Each driven wheel of an indoor robot hangs on a swing arm. This part holds the arm's pivot pin above the floor plate. 6,000 are needed a year.

Datum: the floor plate's upper face, below the middle of the pin. x runs along the pin, y along the robot.

- Pin: 10 mm, its axis 22 mm up. It must not turn in this part; it is knurled to 10.06 mm at one end for a press fit.
- Arm: an open channel, 52 mm wide over its bush flanges and 44 mm inside. It swings 5° each way.
- Floor plate: two 6.6 mm holes at x ±13, y 0. Lock nuts for them are 10 mm across flats and 7 mm high.
- Room: the floor ends 24 mm ahead of the pin, and a rubber stop stands 56 mm behind it.
- Load at either end of the pin: up to 450 N fore and aft or vertically, and 120 N along the pin.
- Dry indoor air.

Two supports in line and a flat foot make a U. At 6,000 a year a blanking tool pays, so it is blanked from 3 mm S355, bent, and zinc-plated. Both 10 mm holes are reamed together after bending, because the bend would spoil their alignment.

The legs stand 53 mm apart, which leaves the arm's bushes 1 mm of play. The pin's knurl is pressed into one leg, so only the bushes turn.

The two foot holes lie inside the U. Their nuts reach x 18.8, within the arm's inner faces at 22, and end 7 mm below the pin.

The legs are 32 mm long and rise 11 mm above the pin's axis, with corners of R12. In its own plane a leg sees 450 × 19 / 512 mm³, or 17 MPa. The sideways load is harder on it: if one leg takes all 120 N, it bends with 120 × 19 / 48 mm³, about 48 MPa, still far below yield.

The foot is loaded hardest. 450 N upward on one leg bends it at the screw, 15 mm from the middle of the leg's sheet, where the 6.6 mm hole leaves a section of 25.4 × 3² / 6, or 38 mm³. That makes 450 × 15 / 38 mm³, about 178 MPa, half of the steel's 355 MPa yield.

CAD program (CadQuery, mm):

```python
"""Pivot bracket."""

import cadquery as cq

CLEAR = {2.2: 2.4, 3: 3.4, 3.5: 3.9, 4: 4.5, 5: 5.5, 6: 6.6}  # clearance hole for each screw
BASE_LOW = 30
PLATE_T = 4
SHEET_T = 3
PLATE_TOP = BASE_LOW + PLATE_T
PIVOT_Z = 56
PIVOT_D = 10
FORK_W = 59
PIVOT_FEET = [(x, 0) for x in (13, -13)]


def fork(width, length, eye, eye_d, feet):
    """A bent U that stands on z = 0, with a pin's hole along x."""
    rim = eye_d / 2 + 6
    inside = (
        cq.Workplane("XY")
        .box(width - 2 * SHEET_T, length, eye + rim, centered=(True, True, False))
        .edges("|Y and <Z")
        .fillet(SHEET_T)
        .translate((0, 0, SHEET_T))
    )
    pin = cq.Workplane("YZ").center(0, eye).circle(eye_d / 2).extrude(width, both=True)
    screws = cq.Workplane("XY").pushPoints(feet).circle(CLEAR[6] / 2).extrude(SHEET_T)
    return (
        cq.Workplane("XY")
        .box(width, length, eye + rim, centered=(True, True, False))
        .edges("|Y and <Z")
        .fillet(2 * SHEET_T)
        .cut(inside)
        .edges("|X and >Z")
        .fillet(12)
        .cut(pin)
        .cut(screws)
    )


def make_pivot_bracket():
    return fork(FORK_W, 32, PIVOT_Z - PLATE_TOP, PIVOT_D, PIVOT_FEET)


result = make_pivot_bracket()
```
